Inside the round muffler of a 390 cc twin, two cross walls part a middle chamber from the two end chambers. Each cylinder blows into one end chamber through a pipe of 22 mm bore. The gas must pass a wall to reach the middle, where the outlet pipe begins.

- Shell: 108 mm inside, 1 mm stainless steel.
- The outlet pipe, 25 mm outside, passes one of the walls at 28 mm ahead of and 26 mm below the shell's axis.
- Both walls are to be the same piece.
- Each should slow the pulses but not throttle them: its openings must exceed the bore of the cylinder's pipe, 380 mm².
- Exhaust gas at several hundred degrees, with steady vibration.
- It is joined to the shell for good. 120 a year.

Hot gas and a welded joint to a stainless shell call for the same metal, so the wall is a flat disc of 1 mm 304, cut by laser. A laser makes any pattern of holes without a tool.

The disc is 107.8 mm across, 0.2 less than the shell, so it slides in and still leaves a gap that a weld closes. One 25.3 mm hole lets the outlet pipe through and supports it.

Six 12 mm holes on a 36 mm radius pass the gas: 6 x 113 = 679 mm², or 1.8 times the cylinder pipe's bore. Many small jets break up a pulse better than one large hole. They leave out the corner where the pipe runs.

In the wall without the pipe, the large hole stays open and adds 503 mm². That side is quietened less; I accept this to keep one piece for both places.

The part in build123d (millimetres):

```python
"""Muffler baffle."""

from functools import cache
from math import cos, radians, sin
from build123d import *

def disc(d, u=0, v=0):
    return Face(Wire.make_circle(d / 2, Plane((u, v, 0))))


def polar(radius, *angles):
    return [(radius * cos(radians(a)), radius * sin(radians(a))) for a in angles]


X, Y, Z = Vector(1, 0, 0), Vector(0, 1, 0), Vector(0, 0, 1)
ACROSS = {"x": (X, lambda at: Plane.YZ.offset(at)), "y": (Y, lambda at: Plane.XZ.offset(-at)), "z": (Z, lambda at: Plane.XY.offset(at))}


def pad(axis, start, end, *outlines, mode=Mode.ADD):
    """Extrudes the outlines into the piece that is being built."""
    way, plane = ACROSS[axis]
    extrude([plane(min(start, end)) * outline for outline in outlines], amount=abs(end - start), dir=way, mode=mode)


def pocket(axis, start, end, *outlines):
    pad(axis, start, end, *outlines, mode=Mode.SUBTRACT)


def holes(axis, start, end, d, *points):
    pocket(axis, start, end, *[disc(d, *p) for p in points or [(0, 0)]])


def bosses(axis, start, end, d, *points):
    pad(axis, start, end, *[disc(d, *p) for p in points or [(0, 0)]])


MUFFLER_D = 110
MUFFLER_WALL = 1
PIPE_D = 25
OUTLET = (-28, -26)


def muffler_disc(*bores):
    with BuildPart() as wall:
        bosses("y", -MUFFLER_WALL / 2, MUFFLER_WALL / 2, MUFFLER_D - 2 * MUFFLER_WALL - 0.2)
        for d, *points in bores:
            holes("y", -MUFFLER_WALL, MUFFLER_WALL, d, *points)
    return wall.part


@cache
def make_muffler_baffle():
    return muffler_disc((PIPE_D + 0.3, OUTLET), (12, *polar(36, 20, 65, 110, 155, 290, 335)))


result = make_muffler_baffle()
```
